This closes a servomotor's rear and carries brake, bearing, resolver and connectors. Millimetres rearward from the joint face; x, y from the axis.
- Front housing, 185 across flats: seat 176 H6, 8.5 deep; M5 threads at (82, -52.5) and quarter turns; 4 mm dowel at (-82, -52.5).
- Brake, 120 across: back at 37, pilot 110, M5 on radius 50 at 30, 150, 270°; its socket, 8.5 x 7 at (0, 51), reaches back to 55.
- Bearing 6206: 44 to 60; its retainer has M4 threads on radius 38 at 90, 210, 330°.
- Resolver, 52 across: collar 57 seated at 71; M3 clamps on radius 33 at the brake's angles.
- Cover: face at 83, spigot 131, M4 at (62, 40) and quarter turns.
- Two receptacles: at 23.5, x ±22.5, y 88; M3, 19.8 square.
- Stator socket: M3 at (±35, 69.5), depth 5.
- Resolver socket: M3 at (43, 0), face at 58.
- Earth lug: M4 at (-52, 0), bare face at 60.
- Two M8 eyebolts, shank 13, lifting 22 kg.
Leads reach the resolver. Bearing 630 N across, 300 N along; brake 41 N m. IP65, 105 °C. 6,000 yearly.

Brake, bearing and resolver need a stiff wall inside, and the screw corners are thick, so I cast it in A356 in a gravity die. Round the brake the wall is about 4.5 thick.

The bearing wall is 5 to 6 thick with six ribs behind it. There is none at the top, where a crescent 15 wide lets the leads through. A hollow pad above takes both receptacles on one milled face.

The spigot (175.98, with an O-ring groove), the brake's pilot and the bearing seat are all turned from the front, so they share one axis. The face beside the bearing is cut 0.15 below the outer ring, so the retainer squeezes the ring and not the casting. The resolver's collar stands proud by the same amount.

Each eyebolt gets a side lug, with an inner boss that keeps its 15 deep thread blind. That thread is square to the drafted lug face, so the eyebolt's collar lies flat.

The model, in CadQuery:

```python
"""Rear housing. z runs rearward along the motor's axis, and the joint face lies at z = 139."""

import math
import cadquery as cq

FLANGE = 188
FLANGE_T = 11
STOCK = 1.2
CLEARANCE = {3: 3.4, 4: 4.5, 5: 5.5}  # holes for screws
BODY_END = 139
BODY_DRAFT = 0.5
BODY_HALF, BODY_FLAT, BODY_TIP, BODY_NOTCH = 93.5, 55.2, (61, 90), 65
RIB_T = 4
SPIGOT_D, SPIGOT_H, SPIGOT_BORE = 176, 8, 167
TIE_AT = (82, -52.5)
FOOT_DOWEL_AT = (-82, -52.5)
FOOT_DOWEL_GRIP = 5
FOOT_DOWEL_HOLES = (3.98, 4.1)  # reamed in the foot, drilled in the front housing
DOWEL_DRILL, REAM_SHORT = 3.85, 0.6  # before the reamer
FOOT_END, REAR_END, REAR_DRAFT = 147, 222, 1.2
REAR_HALF, REAR_TIP, REAR_NOTCH, REAR_RADII = 69, 45.5, 48.5, (6, 10)  # at the cover
REAR_WALL, PAD_BLEND = 4.5, 1.5
FLARE, FLARE_END, FLARE_STEP = 3.5, 164, 1.5  # the wall swings out toward the foot, and ends in a low step
PAD_Y, PAD_END, PAD_HALF, PAD_SLOPE, PAD_SPREAD = 88, 189, 35.3, 8, 4
DIMPLE_AT, DIMPLE_D = (14, 81), 5
LUG_Z, LUG_W, LUG_X, LUG_DRAFT = 181, 20, 72.2, 0.8
LUG_DEPTH, LUG_BOSS = (15, 17), (19.6, 16)  # for the 13 long shank of an eyebolt DIN 580 M8
CHAMBER_HALF, CHAMBER_R = 29, 80.8
SHIELD = (183, 188)  # the bearing wall
REAR_BEARING = (30, 62, 16)
REAR_HUB_D, REAR_HUB_END, REAR_WEB_BORE = 73, 204, 48
CRESCENT = (46, 61, 64)  # radii and angle
RETAINER_R, BRAKE_SCREW_R, CLAMP_R = 38, 50, 33
BRAKE_PAD_BORE, BRAKE_PILOT_D, BRAKE_PILOT_H, BRAKE_PLAY = 88.8, 110, 2.5, 0.08
RETAINER_ANGLES, BRAKE_ANGLES = (90, 210, 330), (30, 150, 270)
REAR_RIB_END = 197
BRAKE_BOSS_END, EARTH_AT, EARTH_Z, EARTH_DEPTH = 192, (-52, 0), 199, (8, 10.5)
COVER_SCREW_AT, COVER_SCREW_DEPTH = (62, 40), (8.5, 11)
COVER_SPIGOT_D = 131
COVER_SPIGOT_H = 7
GROOVE_W = 2.8
GROOVE_DEEP = 1.5
GROOVE_SHIFT = 0.3
PLAY, SEAT_PLAY = 0.12, 0.01  # of the cover's spigot, and of the outer rings in their seats, which are drawn in the middle of H6
FOOT_PLAY = 0.02  # of the rear housing's spigot, which centres the rear bearing
PINCH = 0.15  # the rear outer ring and the resolver's collar stand proud, so that retainer and clamps squeeze them
SOCKET_X = 22.5
SOCKET_Z = 162.5
SOCKET_HOLES = 19.8
SOCKET_BORE = 17
SOCKET_WAY = 19
SOCKET_SCREW_DEPTH = (5.9, 6.8)
MATE_SEAT_Z = 144
MATE_SEAT_W = 8
MATE_EAR_AT = (35, 69.5)
EAR_DEPTH = (7, 9)
RESOLVER_EAR_AT = (43, 0)
BRAKE_END = 176
RESOLVER_D = 52
RESOLVER_Z = 204
RESOLVER_COLLAR = (57, 2)
RESOLVER_SEAT_Z = 210
RESOLVER_BOSS_D = 63
CLAMP_DEPTH = (6.5, 8.5)
CLAMP_Z = RESOLVER_SEAT_Z + RESOLVER_COLLAR[1]
EARTH_SPOT_D = 16
REAR_BEARING_END = SHIELD[0] + REAR_BEARING[2]


def tan(angle):
    return math.tan(math.radians(angle))


def polar(r, angle):
    return r * math.cos(math.radians(angle)), r * math.sin(math.radians(angle))


def pinwheel(x, y):
    """The point and its three quarter turns."""
    return [(x, y), (-y, x), (-x, -y), (y, -x)]


def level(z):
    return cq.Workplane("XY", origin=(0, 0, z))


def at(z, points):
    return [cq.Location(cq.Vector(x, y, z)) for x, y in points]


def copies(tool, places):
    """The tool at each location."""
    return cq.Workplane("XY").newObject([tool.moved(place) for place in places])


def outline(plane, points):
    """A closed wire on a workplane through (x, y) points; a third number rounds that corner."""
    path = []
    for i, (x, y, *radius) in enumerate(points):
        corner = cq.Vector(x, y, 0)
        if not radius:
            path.append([corner])
            continue
        r = radius[0]
        back = (cq.Vector(*points[i - 1][:2], 0) - corner).normalized()
        ahead = (cq.Vector(*points[(i + 1) % len(points)][:2], 0) - corner).normalized()
        half = back.getAngle(ahead) / 2
        reach = r / math.tan(half)
        middle = corner + (back + ahead).normalized() * (r / math.sin(half) - r)
        path.append([corner + back * reach, middle, corner + ahead * reach])
    last = path[0][-1]
    wire = plane.moveTo(last.x, last.y)
    for stop in path[1:] + path[:1]:
        if (stop[0] - last).Length > 1e-6:  # arcs may follow each other directly
            wire = wire.lineTo(stop[0].x, stop[0].y)
        if len(stop) == 3:
            wire = wire.threePointArc((stop[1].x, stop[1].y), (stop[2].x, stop[2].y))
        last = stop[-1]
    return wire.close()


def turned(points):
    """A solid turned about the z axis from (radius, z) points; a third number rounds that corner."""
    return outline(cq.Workplane("XZ"), points).revolve(360, (0, 0, 0), (0, 1, 0))


def cross(corner, grow=0.0):
    """The corners of an outline of four arms; corner runs from the flat to the diagonal, as (x, y, radius)."""
    quarter = [*corner, *[(y, x, r) for x, y, r in corner[-2::-1]]]
    points = [(*pinwheel(x, y)[k], r) for k in range(4) for x, y, r in quarter]
    up = cq.Vector(0, 0, 1)
    grown = []
    for i, (x, y, r) in enumerate(points):
        p = cq.Vector(x, y, 0)
        before = cq.Vector(*points[i - 1][:2], 0)
        after = cq.Vector(*points[(i + 1) % len(points)][:2], 0)
        n1, n2 = (p - before).normalized().cross(up), (after - p).normalized().cross(up)
        p = p + (n1 + n2) * (grow / (1 + n1.dot(n2)))
        grown.append((p.x, p.y, r + grow if n1.cross(n2).z > 0 else r - grow))
    return grown


def body_outline(z):
    corner = [(BODY_HALF, BODY_FLAT, 2.5), (BODY_TIP[1], BODY_TIP[0], 5), (BODY_NOTCH, BODY_NOTCH, 7)]
    return cross(corner, -(z - FLANGE_T) * tan(BODY_DRAFT))


def rear_outline(z, wall=0.0):
    corner = [(REAR_HALF, REAR_TIP, REAR_RADII[0]), (REAR_NOTCH, REAR_NOTCH, REAR_RADII[1])]
    return cross(corner, (REAR_END - z) * tan(REAR_DRAFT) - wall)


def tapped_hole(d, pitch, depths):
    """A blind thread that goes down from z = 0, with its tap drill."""
    thread, drill = depths
    r = round(d - pitch + 0.01, 1) / 2
    return turned([(0, 1), (d / 2, 1), (d / 2, -thread), (r, -thread), (r, -drill), (0, -drill - r / tan(70))]).val()


def drilled_hole(d, depth, point=140):
    """A hole whose full diameter ends at z = 0, above the drill's point."""
    return turned([(0, depth), (d / 2, depth), (d / 2, 0), (0, -d / 2 / tan(point / 2))]).val()


TIE_HOLES = pinwheel(*TIE_AT)
COVER_HOLES = pinwheel(*COVER_SCREW_AT)
RETAINER_HOLES = [polar(RETAINER_R, a) for a in RETAINER_ANGLES]
BRAKE_HOLES = [polar(BRAKE_SCREW_R, a) for a in BRAKE_ANGLES]
CLAMP_HOLES = [polar(CLAMP_R, a) for a in BRAKE_ANGLES]
SOCKET_CORNERS = pinwheel(SOCKET_HOLES / 2, SOCKET_HOLES / 2)
MATE_EARS = [(side * MATE_EAR_AT[0], MATE_EAR_AT[1]) for side in (-1, 1)]
POWER_SEAT, SIGNAL_SEAT = [cq.Plane((x, PAD_Y, SOCKET_Z), (0, 0, 1), (0, 1, 0)) for x in (-SOCKET_X, SOCKET_X)]
LUG_SIDES = [cq.Plane((side * LUG_X, 0, LUG_Z), (0, 0, 1), (side, 0, 0)) for side in (1, -1)]
LUG_FACES = [cq.Plane((side * LUG_X, 0, LUG_Z), (0, 1, 0), (side, 0, tan(LUG_DRAFT))) for side in (1, -1)]


def receptacle_pad():
    """The pad as cast: its top has stock and rises toward the foot, its flanks lean, spread and blend into the wall."""
    low, start = REAR_HALF - 4, FOOT_END - 2
    lean, spread = (PAD_Y - low) * tan(PAD_SLOPE), (PAD_END - start) * tan(PAD_SPREAD)
    pad = outline(cq.Workplane(cq.Plane((0, low, 0), (0, 0, 1), (0, 1, 0))), [
        (start - 4, -PAD_HALF - spread - lean - 0.3), (PAD_END + lean, -PAD_HALF - lean, 2.5 + lean),
        (PAD_END + lean, PAD_HALF + lean, 2.5 + lean), (start - 4, PAD_HALF + spread + lean + 0.3),
    ]).extrude(PAD_Y - low + 3, taper=PAD_SLOPE)
    end, top = PAD_END + 11, PAD_Y + STOCK - 0.2
    pad = pad.intersect(
        cq.Workplane("YZ")
        .polyline([(low - 1, start), (top + (PAD_END - start) * tan(1), start), (top + (PAD_END - end) * tan(1), end), (low - 1, end)])
        .close()
        .extrude(60, both=True)
    )
    pad = pad.union(outline(level(start), rear_outline(start, 0.02)).extrude(REAR_END - start, taper=REAR_DRAFT))
    # the edges where the pad meets the wall
    return pad.edges().filter(
        lambda edge: edge.Center().z > FOOT_END and edge.BoundingBox().zmax < REAR_END - 1 and edge.BoundingBox().ymax < PAD_Y - 1
    ).fillet(PAD_BLEND)


def rear_housing_casting():
    face, nose, floor = BODY_END - STOCK, BODY_END - SPIGOT_H - STOCK, BODY_END + 2
    seat, hub, cup = REAR_BEARING[1] / 2, REAR_HUB_D / 2, COVER_SPIGOT_D / 2 - STOCK
    resolver, boss = RESOLVER_D / 2, RESOLVER_BOSS_D / 2
    casting = outline(level(face), body_outline(BODY_END)).extrude(FOOT_END - face, taper=1).faces(">Z").edges().fillet(0.8)
    step = FOOT_END + FLARE_STEP
    for levels in (((FOOT_END, FLARE + 0.3), (step, FLARE)), ((step, FLARE), ((step + FLARE_END) / 2, FLARE / 4), (FLARE_END, 0))):
        casting = casting.union(cq.Workplane(obj=cq.Solid.makeLoft([outline(level(z), rear_outline(z, -out)).val() for z, out in levels])))
    casting = casting.union(outline(level(FLARE_END), rear_outline(FLARE_END)).extrude(REAR_END + STOCK - FLARE_END, taper=REAR_DRAFT))
    casting = casting.union(receptacle_pad())
    r = SPIGOT_D / 2 + STOCK + 0.2
    casting = casting.union(cq.Workplane(obj=cq.Solid.makeCone(r - (face - nose) * tan(1.5), r, face - nose, cq.Vector(0, 0, nose))))

    # side lugs, for the lifting eyes
    for side, top in zip(LUG_SIDES, LUG_FACES):
        sections = [
            cq.Workplane(side).workplane(offset=height)
            .moveTo(floor - LUG_Z, -r - 0.7).lineTo(0, -r).threePointArc((r, 0), (0, r)).lineTo(floor - LUG_Z, r + 0.7).close().val()
            for height, r in ((-5, LUG_W / 2 + 1), (2, LUG_W / 2 + 1 - 7 * tan(11)))
        ]
        lug = cq.Workplane(obj=cq.Solid.makeLoft(sections)).cut(cq.Workplane(top).rect(100, 100).extrude(10))
        casting = casting.union(lug)

    # the brake's room, and the lead chamber under the pad
    wall = rear_outline(floor, REAR_WALL)
    half, flat = CHAMBER_HALF + 1, wall[2][1]
    c = (half - 4) / (CHAMBER_R - 4)
    s = math.sqrt(1 - c * c)
    shoulder = (CHAMBER_R - half * c) / s
    chamber = [(half, flat, 2), (half, shoulder, 4), (0, CHAMBER_R / s, CHAMBER_R), (-half, shoulder, 4), (-half, flat, 2)]
    room = outline(level(floor), wall[:3] + chamber + wall[3:]).extrude(SHIELD[0] - STOCK - floor, taper=1.5).faces(">Z").edges().fillet(1.2)
    r = SPIGOT_BORE / 2 + 0.4
    room = room.union(cq.Workplane(obj=cq.Solid.makeCone(r, r - (floor - nose) * tan(2.2), floor - nose, cq.Vector(0, 0, nose))))
    casting = casting.cut(room)

    # the resolver's room round the bearing hub
    casting = casting.cut(turned([
        (0, floor), (seat - STOCK + 1, floor), (seat - STOCK, SHIELD[0] - STOCK), (seat - STOCK - 0.5, REAR_BEARING_END - STOCK),
        (REAR_WEB_BORE / 2 - STOCK - 0.2, REAR_BEARING_END - STOCK), (REAR_WEB_BORE / 2 - STOCK, RESOLVER_Z + STOCK), (resolver - STOCK - 0.3, RESOLVER_Z + STOCK),
        (resolver - STOCK, CLAMP_Z + STOCK), (boss, CLAMP_Z + STOCK), (boss + 0.4, REAR_HUB_END), (hub - 0.3, REAR_HUB_END),
        (hub + 0.4, SHIELD[1], 1.5), (cup - 1, SHIELD[1], 2), (cup, REAR_END + 2), (0, REAR_END + 2)]))
    low = SHIELD[1] - 1
    height = REAR_RIB_END - low
    rib = cq.Workplane("XY", origin=((hub + cup) / 2, 0, low)).rect(cup - hub + 2, RIB_T + 0.6).extrude(height, taper=3)
    parted = rib.cut(cq.Workplane(obj=cq.Solid.makeCone(6, 6 + height * tan(3), height, cq.Vector(BRAKE_SCREW_R, 0, low))))
    for tool, angles in ((rib, (0, *RETAINER_ANGLES[1:])), (parted, BRAKE_ANGLES)):
        for angle in angles:
            casting = casting.union(tool.rotate((0, 0, 0), (0, 0, 1), angle))
    for places, r, top in ((RETAINER_HOLES, 5, REAR_HUB_END), (BRAKE_HOLES, 6.6, BRAKE_BOSS_END), ([EARTH_AT], 5, EARTH_Z + STOCK),
                           ([RESOLVER_EAR_AT], 3.6, REAR_RIB_END)):
        casting = casting.union(copies(cq.Solid.makeCone(r + 0.6, r, top - low), at(low, places)))
    casting = casting.union(copies(cq.Solid.makeCone(4.2, 3.8, CLAMP_Z + STOCK - low), at(low, [polar(CLAMP_R + 1, a) for a in BRAKE_ANGLES])))
    # the brake's pads, with the rim that pilots it
    rim = BRAKE_END - BRAKE_PILOT_H
    casting = casting.union(copies(cq.Solid.makeCone(6.8, 7.2, SHIELD[0] - rim), at(rim, [polar(BRAKE_SCREW_R + 1.8, a) for a in BRAKE_ANGLES])))
    # bosses that keep the lugs' threads blind
    x, dx, dy = REAR_HALF - 9, LUG_BOSS[0] / 2, LUG_BOSS[1] / 2
    lug_boss = outline(level(SHIELD[0]), [(x - dx, -dy, 3), (x + dx, -dy, 3), (x + dx, dy, 3), (x - dx, dy, 3)]).extrude(rim - SHIELD[0], taper=3)
    casting = casting.union(lug_boss).union(lug_boss.rotate((0, 0, 0), (0, 0, 1), 180))

    inner, outer, spread = CRESCENT
    start, end = 90 - spread / 2, 90 + spread / 2
    middle, cap = (inner + outer) / 2, (outer - inner) / 2
    (x1, y1), (dx1, dy1) = polar(middle, start), polar(cap, start - 90)
    (x2, y2), (dx2, dy2) = polar(middle, end), polar(cap, end + 90)
    crescent = (
        level(SHIELD[1] + 0.5)
        .moveTo(*polar(outer, start))
        .threePointArc(polar(outer, 90), polar(outer, end))
        .threePointArc((x2 + dx2, y2 + dy2), polar(inner, end))
        .threePointArc(polar(inner, 90), polar(inner, start))
        .threePointArc((x1 + dx1, y1 + dy1), polar(outer, start))
        .close()
        .extrude(SHIELD[0] - SHIELD[1] - 2, taper=3)
    )
    casting = casting.cut(crescent)
    return casting.cut(copies(cq.Solid.makeCone(DIMPLE_D / 2 - 0.3, DIMPLE_D / 2 + 0.2, 5), at(PAD_END - 1.5, [DIMPLE_AT])))


def spigot(d, face, height, play=PLAY):
    """A spigot with its lead-in and O-ring groove, as (radius, z) from its nose to the face."""
    r, nose, groove = (d - play) / 2, face - height, face - height / 2 + GROOVE_SHIFT
    return [(r - 0.5, nose), (r, nose + 1), (r, groove - GROOVE_W / 2), (d / 2 - GROOVE_DEEP, groove - GROOVE_W / 2),
            (d / 2 - GROOVE_DEEP, groove + GROOVE_W / 2), (r, groove + GROOVE_W / 2), (r, face)]


def rear_hub_bores():
    """The turned seats, as (radius, z): the brake's and the bearing's from the front, the resolver's and the cover's from the rear."""
    seat, resolver, cup = (REAR_BEARING[1] + SEAT_PLAY) / 2, RESOLVER_D / 2 + 0.02, COVER_SPIGOT_D / 2
    pilot, rim, pads, face = (BRAKE_PILOT_D + BRAKE_PLAY) / 2, BRAKE_END - BRAKE_PILOT_H, BRAKE_PAD_BORE / 2, SHIELD[0] + PINCH
    return ([(pilot + 0.5, rim), (pilot, rim + 0.8), (pilot, BRAKE_END), (pads, BRAKE_END), (pads, face),
             (seat + 0.5, face), (seat, face + 1), (seat, REAR_BEARING_END), (REAR_WEB_BORE / 2, REAR_BEARING_END)],
            [(RESOLVER_COLLAR[0] / 2 + 0.2, CLAMP_Z - PINCH), (RESOLVER_COLLAR[0] / 2 + 0.2, RESOLVER_SEAT_Z), (resolver + 0.4, RESOLVER_SEAT_Z),
             (resolver, RESOLVER_SEAT_Z - 0.6), (resolver, RESOLVER_Z - 0.5), (REAR_WEB_BORE / 2, RESOLVER_Z - 0.5)],
            [(cup + 0.5, REAR_END), (cup, REAR_END - 1.5), (cup, REAR_END - COVER_SPIGOT_H - 0.5)])


bearing, resolver, cup = rear_hub_bores()
nose = BODY_END - SPIGOT_H
housing = rear_housing_casting().cut(turned([
    (0, nose - 2), (FLANGE, nose - 2), (FLANGE, BODY_END), *spigot(SPIGOT_D, BODY_END, SPIGOT_H, FOOT_PLAY)[::-1], (bearing[0][0], nose),
    *bearing, *resolver[::-1], (CLAMP_R + 7, resolver[0][1]), (CLAMP_R + 7, cup[-1][1]), *cup[::-1],
    (FLANGE, REAR_END), (FLANGE, REAR_END + 2), (0, REAR_END + 2)]))
housing = housing.cut(level(nose).pushPoints(TIE_HOLES).circle(CLEARANCE[5] / 2).extrude(FOOT_END - nose))
for places, d, top in ((BRAKE_HOLES, CLEARANCE[5], BRAKE_BOSS_END), (RETAINER_HOLES, CLEARANCE[4], REAR_HUB_END)):
    housing = housing.cut(level(BRAKE_END).pushPoints(places).circle(d / 2).extrude(top - BRAKE_END))
housing = housing.cut(copies(tapped_hole(4, 0.7, COVER_SCREW_DEPTH), at(REAR_END, COVER_HOLES)))
housing = housing.cut(copies(tapped_hole(3, 0.5, CLAMP_DEPTH), at(resolver[0][1], CLAMP_HOLES)))
# faced to bare metal
housing = housing.cut(level(EARTH_Z).pushPoints([EARTH_AT]).circle(EARTH_SPOT_D / 2).extrude(2 * STOCK))
housing = housing.cut(copies(tapped_hole(4, 0.7, EARTH_DEPTH), at(EARTH_Z, [EARTH_AT])))
# square to the drafted face, so that the eyebolt's collar lies flat
housing = housing.cut(copies(tapped_hole(8, 1.25, LUG_DEPTH), [cq.Location(plane) for plane in LUG_FACES]))
housing = housing.cut(level(BODY_END).pushPoints([FOOT_DOWEL_AT]).circle(FOOT_DOWEL_HOLES[0] / 2).extrude(FOOT_DOWEL_GRIP))
dowel_end = cq.Plane((*FOOT_DOWEL_AT, BODY_END + FOOT_DOWEL_GRIP + REAM_SHORT), (1, 0, 0), (0, 0, -1))
housing = housing.cut(copies(drilled_hole(DOWEL_DRILL, 1), [cq.Location(dowel_end)]))

# the seat of the stator's socket, and the threads for both inner sockets
housing = housing.cut(
    level(BODY_END).center(0, MATE_EAR_AT[1]).slot2D(2 * MATE_EAR_AT[0] + MATE_SEAT_W, MATE_SEAT_W).extrude(MATE_SEAT_Z - BODY_END)
)
ears = [cq.Location(cq.Plane((x, y, MATE_SEAT_Z), (1, 0, 0), (0, 0, -1))) for x, y in MATE_EARS]
housing = housing.cut(copies(tapped_hole(3, 0.5, EAR_DEPTH), ears + at(REAR_RIB_END, [RESOLVER_EAR_AT])))

# the pad's face, with a way for the leads and four threads for each receptacle
housing = housing.cut(
    cq.Workplane("XY", origin=(0, PAD_Y, FOOT_END + 1)).box(FLANGE, 3, PAD_END - FOOT_END + 2, centered=(True, False, False))
)
for seat in (POWER_SEAT, SIGNAL_SEAT):
    housing = housing.cut(cq.Workplane(seat).circle(SOCKET_BORE / 2).extrude(-SOCKET_WAY))
    housing = housing.cut(copies(tapped_hole(3, 0.5, SOCKET_SCREW_DEPTH), [cq.Location(seat) * corner for corner in at(0, SOCKET_CORNERS)]))

result = housing
```
